The filter basket of a pool robot: water enters from below and leaves through cloth. Datum: two support rails, centred on the inlet; x forward, z up, mm.

- Inlet throat: an upright rectangular cone, 34.4 x 144.4 outside at its top, z 23, widening 10° a side downward. The joint must stay finer than 0.2.
- Rails at y ±96 to ±98.
- Guide ribs leave 90.8 x 224.8 at z 23 and open upward. A flange stands at x 53.5 up to z 120. The ribs of the robot's lid above, at x -49 to -21 and y ±108, end at z 130.5.
- A rubber flap, 1.5 thick, lies over the inlet and is clamped along its front edge.
- A hinged lid, 2 thick, closes the top: two 3 mm pins along y in front, a snap catch at the rear.
- 0.18 mm cloth is glued inside.
- At least 2 litres; 1 kg of wet debris when lifted out; about 200 l/min.
- Chlorinated water; 20,000 a year.

It is one ABS moulding: cheap, easy to glue cloth to, and stiff enough at 2 mm wall. Four slides core the side windows.

The rim is 98 x 232 mm and the height 128 mm, so down on its rails, with a 2 mm lid, the basket would stay 0.5 mm under the ribs above. The walls lean 2.5°, which clears the guides by 1 mm and frees the core. That leaves about 2.3 litres.

The floor steps up over the throat in the same 10° cone with a 0.1 mm gap, which grows to about 0.19 mm if the pump lifts the basket against the ribs, or nearly 0.4 mm on one side if it also shifts. The cone centres the basket as it is set down, but alone it would miss the 0.2 mm limit by almost as much again. So a ring of soft closed-cell EPDM sponge, 4 mm thick and 3 mm wide, is glued under the step, over the throat's rim; how well it keeps sand in is to be tested.

The basket is too light to squeeze the ring; the ribs of the robot's shut lid do it. They press only behind the inlet, so the basket's front rises until the cone stops it: 2 x (0.1 + 1.0 tan 10°) = 0.55 mm of play over 23 mm of height lets it tip by about 1.4°. The step's underside, 2 mm over the rim with the basket on its rails, then stands about 2.6 mm over it at the rear and 2 + 0.5 + 38 tan 1.4° = 3.4 mm at the front, so the ring stays squeezed by at least 0.6 mm all round. A 2 mm ring under a step 1 mm lower would stand open by 0.4 mm in front. The squeeze takes some 15 to 35 N, the cone's wedging included, which the robot's lid and its latch must bear besides the pump's pull; this is to be tested too.

On top of the step are four openings of 26 x 31.8 mm, some 3,300 mm², so 200 l/min passes at 1 m/s. The three bars between them carry the flap when the full basket is lifted, and three pegs locate it.

Twenty-four wall windows give 48,000 mm² for cloth. Two eyes at the front rim hold the lid's pins, and a nose at the rear takes its catch.

The part in CadQuery (millimetres):

```python
"""Basket."""

import math
import cadquery as cq

SIDES = (1, -1)  # left, right; +X is the front
WALL = 2.5
FAR = 300  # beyond every piece
INLET_L, INLET_W, THROAT_TOP, THROAT_WALL, THROAT_TAPER = 140, 30, 43, 2.2, 10
PIN_D = 3
BASKET_Z, BASKET_L, BASKET_W, BASKET_H, BASKET_WALL, BASKET_DRAFT = 20, 232, 98, 128, 2, 2.5
BASKET_STEP = THROAT_TOP + 4 - BASKET_Z  # leaves 2 over the throat's rim, for a glued sponge ring 4 thick that the robot's lid squeezes
FLAP_PEGS = (-50, 0, 50)
FLAP_PEG_X = 16.3
FLAP_PEG_D = 3
INLET_FLAP_T = 1.5
SEAT_WINDOWS, SEAT_BAR, SEAT_GAP = 4, 3, 0.1  # the gap round the throat, with the basket down on its rails
BASKET_ROWS, BASKET_COLUMNS, BASKET_WINDOW = ((12, 62), (69, 119)), (-78, -26, 26, 78), 45
END_COLUMNS = (-18.5, 18.5)
END_WINDOW = 30
BASKET_HINGE_X = BASKET_W / 2 + 6
BASKET_HINGE_Y = 96
BASKET_KNUCKLE_R = 3.4
BASKET_KNUCKLE_L = 9
CATCH_X = BASKET_W / 2 + 1.4
CATCH_DROP = 17


def across(face, y0, y1):
    """A side outline (x, z) extruded along Y."""
    return cq.Workplane("XZ", origin=(0, y0, 0)).polyline(face).close().extrude(y0 - y1)


def along(points, x0, x1):
    """An end outline (y, z) extruded along X."""
    return cq.Workplane("YZ", origin=(x0, 0, 0)).polyline(points).close().extrude(x1 - x0)


def post(x, y, z0, z1, d, draft=0.6):
    """A round boss or hole, d across at z0, narrowing toward z1."""
    end = d / 2 - abs(z1 - z0) * math.tan(math.radians(draft))
    outline = cq.Workplane("XZ").polyline([(0, z0), (d / 2, z0), (end, z1), (0, z1)]).close()
    return outline.revolve(360, (0, 0, 0), (0, 1, 0)).translate((x, y, 0))


def tray(width, length, z0, z1, r, draft):
    """A rectangle with round corners at z0, narrowing toward z1."""
    plane = cq.Plane((0, 0, z0), (1, 0, 0), (0, 0, math.copysign(1, z1 - z0)))
    outline = cq.Sketch().rect(width, length).vertices().fillet(r)
    return cq.Workplane(plane).placeSketch(outline).extrude(abs(z1 - z0), taper=draft)


def inlet(off, height):
    """The throat's bore, or a face so far outside it: a cone that centres the basket."""
    off += (THROAT_TOP - BASKET_Z) * math.tan(math.radians(THROAT_TAPER))
    return tray(INLET_W + 2 * off, INLET_L + 2 * off, 0, height, 5 + off, THROAT_TAPER)


def basket_form(off):
    form = tray(BASKET_W - 2 * off, BASKET_L - 2 * off, BASKET_H, off, 10 - off, BASKET_DRAFT)
    recess = inlet(THROAT_WALL + SEAT_GAP + off, BASKET_STEP - BASKET_WALL + off)  # sits over the inlet throat
    return form.cut(recess)


def basket_wall(size, z, off=0):
    return size / 2 - off - (BASKET_H - z) * math.tan(math.radians(BASKET_DRAFT))


def basket_windows(axis, s):
    """The windows of the wall toward that way."""
    size, columns, width = {"X": (BASKET_W, BASKET_COLUMNS, BASKET_WINDOW), "Y": (BASKET_L, END_COLUMNS, END_WINDOW)}[axis]
    out = []
    for z0, z1 in BASKET_ROWS:
        line = [(s * basket_wall(size, z0, 3), z0), (s * (size / 2 + 1), z0), (s * (size / 2 + 1), z1),
                (s * basket_wall(size, z1, 3), z1)]
        out += [(across if axis == "X" else along)(line, c - width / 2, c + width / 2) for c in columns]
    return out


def basket_knuckle(y, z, foot, d):
    """An eye on the hinge of the basket's lid, at height z and from y outward, on a web that ends in the points of foot."""
    at = (BASKET_HINGE_X, z)
    eye = (
        across(foot, 0, FAR)
        .union(cq.Workplane("XZ").moveTo(*at).circle(BASKET_KNUCKLE_R).extrude(-FAR))
        .cut(cq.Workplane("XZ").moveTo(*at).circle(d / 2).extrude(-FAR))
    )
    ends = [(y + a, z + h) for a, h in ((0.15, -14), (0, 0), (0.15, 14), (BASKET_KNUCKLE_L - 0.15, 14), (BASKET_KNUCKLE_L, 0),
                                         (BASKET_KNUCKLE_L - 0.15, -14))]
    return eye.intersect(along(ends, 0, FAR))


pitch, rim, hinge_x = (INLET_L - 4 + SEAT_BAR) / SEAT_WINDOWS, BASKET_W / 2, BASKET_HINGE_X

basket = basket_form(0).cut(basket_form(BASKET_WALL))
for axis in "XY":
    for s in SIDES:
        for window in basket_windows(axis, s):
            basket = basket.cut(window)

seat_windows = (  # bars between these bear the flap when the robot is lifted out full
    cq.Workplane("XY", origin=(0, 0, BASKET_STEP - 5))
    .rarray(1, pitch, 1, SEAT_WINDOWS)
    .rect(INLET_W - 4, pitch - SEAT_BAR)
    .extrude(6)
    .edges("|Z")
    .fillet(3)
)
basket = basket.cut(seat_windows)

for y in FLAP_PEGS:
    basket = basket.union(post(FLAP_PEG_X, y, BASKET_STEP - 0.5, BASKET_STEP + INLET_FLAP_T + WALL, FLAP_PEG_D))

web = [(rim - 1, BASKET_H), (rim - 1, BASKET_H - 3), (hinge_x, BASKET_H - 3), (hinge_x, BASKET_H)]
knuckle = basket_knuckle(BASKET_HINGE_Y, BASKET_H, web, PIN_D)
basket = basket.union(knuckle).union(knuckle.mirror("XZ"))

nose_x0, nose_x1 = -CATCH_X - 0.15, 1.5 - rim
nose = (  # nose for the lid's catch
    cq.Workplane(cq.Plane(((nose_x0 + nose_x1) / 2, 0, BASKET_H), (1, 0, 0), (0, 0, -1)))
    .rect(nose_x1 - nose_x0, 4)
    .extrude(CATCH_DROP, taper=0.5)
)
result = basket.union(nose)
```
